- Stiffens the moving jaw of a pack gripper, a 6 mm plate hanging from a block that slides on rails.
- Needed: 300 a year.
- Datum: the corner where the jaw's inner face meets the block's underside; u toward the pack, v down.
- Block: one M5 screw comes down through it at u = 18.
- Jaw: M4 screws through the plate at v = 27, 81, 145.
- Force: up to 144 N on the jaw at v = 280, pushing it away from the pack.
- Pack: its top is at v = 115, with the film's edge at u = 28. At v = 165 the middle bottle's shoulder is at u = 18.
- Surroundings: damp, with people's hands close by.

The gripping force bends the jaw backward, so a brace on the pack side is pulled. It hangs from the block by one M5 screw. 144 N x 0.28 m = 40 N m, and at 18 from the jaw's face that is 2.2 kN, which 13 of thread in aluminium holds: the screw is an M5 x 45, and the block takes 32 of it.

I cut the spine from 10 mm 6061-T6 plate by laser and tap its edges. It is 24 wide down to v = 105, just above the pack. From there it tapers to 14 at v = 165, 4 clear of the bottle.

The blind screw holes are the weak sections. Both the upper and the lowest come to just under 60 MPa with no help from the jaw plate, so the taper follows the load well. The lower corner toward the pack is rounded to 8, and tumbling takes off the sharp edges before anodising.

The part in build123d (millimetres):

```python
"""Jaw spine, drawn where it sits in the gripper: x toward the pack, z up. The brief's datum is at x = -76, z = -55, and y = 0 is the middle of the thickness."""

import math
from collections import namedtuple
from build123d import *

PITCH = {3: 0.5, 4: 0.7, 5: 0.8, 6: 1, 8: 1.25, 10: 1.5, 12: 1.75, 16: 2}
CORE = {3: 2.5, 4: 3.3, 5: 4.2, 6: 5, 8: 6.8, 10: 8.5, 12: 10.2, 16: 14}
CLEAR = {3: 3.4, 4: 4.5, 5: 5.5, 6: 6.6, 8: 9, 10: 11, 12: 13.5}
SINK = 0.2  # countersunk heads lie this far under the face
POINT = 140  # angle of a drill's point
ADAPTER_T = 6
FRAME_X = (-120, 118)
FRAME_T = 4
FRAME_Z = -ADAPTER_T - FRAME_T  # its underside
BOTTLE_D = 94
PAD_T = 4
PAD_SQUEEZE = 1
WALL_X = FRAME_X[1]  # the fixed wall's inner face
PACK_X = WALL_X - PAD_T + PAD_SQUEEZE - BOTTLE_D
JAW_X = PACK_X - BOTTLE_D - PAD_T + PAD_SQUEEZE  # the sliding jaw's inner face
CORNER_R = 8  # no sheet of the gripper has a sharp corner
LEDGE_Z = -160
SLIDER_H = 13
CARRIER_H = 32
CARRIER_Z = FRAME_Z - SLIDER_H
RIB_TIP = 14
RIB_END = -220
RIB_SCREWS_Z = (-72, -136, -200)
SPINE_T = 10
SPINE_ROOT = 24
SPINE_TIE = 18
SPINE_SCREWS_Z = (-82, *RIB_SCREWS_Z[1:])


def frame(origin, z, x=None):
    return Location(Plane(origin=origin, z_dir=z, x_dir=x) if x else Plane(origin=origin, z_dir=z))


def broken(corners):
    """The points of a turned outline (diameter, z[, chamfer]) as (radius, z), with its chamfers."""
    points, out = [Vector(c[0] / 2, c[1]) for c in corners], []
    for k, (corner, p) in enumerate(zip(corners, points)):
        sides = (points[k - 1], points[(k + 1) % len(points)])
        out += [p + (q - p).normalized() * corner[2] for q in sides] if len(corner) > 2 else [p]
    return [(p.X, p.Y) for p in out]


def section(corners):
    """The half section of a round piece, to revolve about z."""
    return Plane.XZ * Face(Wire.make_polygon(broken(corners)))


Holes = namedtuple("Holes", "kind size depth places blind fine", defaults=[False, None])


def pitch_of(h):
    return h.fine or PITCH.get(h.size, 1)


def drilled(h):
    """Diameter of the drill, and how deep its full diameter goes."""
    d = {"clear": CLEAR.get(h.size), "sunk": CLEAR.get(h.size), "tap": h.size - h.fine if h.fine else CORE.get(h.size), "ream": round(20 * (h.size - 0.1)) / 20, "plain": h.size}[h.kind]
    return d, h.depth + h.blind * {"tap": 3 * pitch_of(h), "ream": 1}.get(h.kind, 0)


def countersink(size):
    return 2.24 * size + 2 * SINK


def drill(patterns):
    """Cuts hole patterns out of the piece that is being built."""
    for h in patterns:
        d, deep = drilled(h)
        wide = h.size if h.kind in ("tap", "ream") else d
        mouth = [(countersink(h.size), 0), (d, (d - countersink(h.size)) / 2)] if h.kind == "sunk" else [(wide, 0)]
        end = [(d, -h.depth), (d, -deep), (0, -deep - d / 2 / math.tan(math.radians(POINT / 2)))] if h.blind else [(0, -h.depth)]
        corners = list(dict.fromkeys([(0, 0.1), (mouth[0][0] + 0.2 * (h.kind == "sunk"), 0.1), *mouth[1:], (wide, -h.depth), *end]))
        tool = Solid.revolve(section(corners), 360, Axis.Z)
        add([tool.moved(place) for place in h.places], mode=Mode.SUBTRACT)


def spine_tie(z):
    return [Pos(JAW_X + SPINE_TIE, 0, z)]


def spine_screws(x):
    return [frame((x, 0, z), (-1, 0, 0)) for z in SPINE_SCREWS_Z]


def spine_holes():
    return [Holes("tap", 5, 14.5, spine_tie(CARRIER_Z - CARRIER_H), True), Holes("tap", 4, 11.5, spine_screws(JAW_X), True)]


top = CARRIER_Z - CARRIER_H
with BuildPart() as spine:
    with BuildSketch(Plane.XZ) as side:
        Polygon((JAW_X, top), (JAW_X, RIB_END), (JAW_X + RIB_TIP, RIB_END), (JAW_X + SPINE_ROOT, LEDGE_Z), (JAW_X + SPINE_ROOT, top), align=None)
        fillet(side.vertices().group_by(Axis.Y)[0].sort_by(Axis.X)[-1], CORNER_R)
    extrude(amount=SPINE_T / 2, both=True)
    drill(spine_holes())

result = spine.part
```
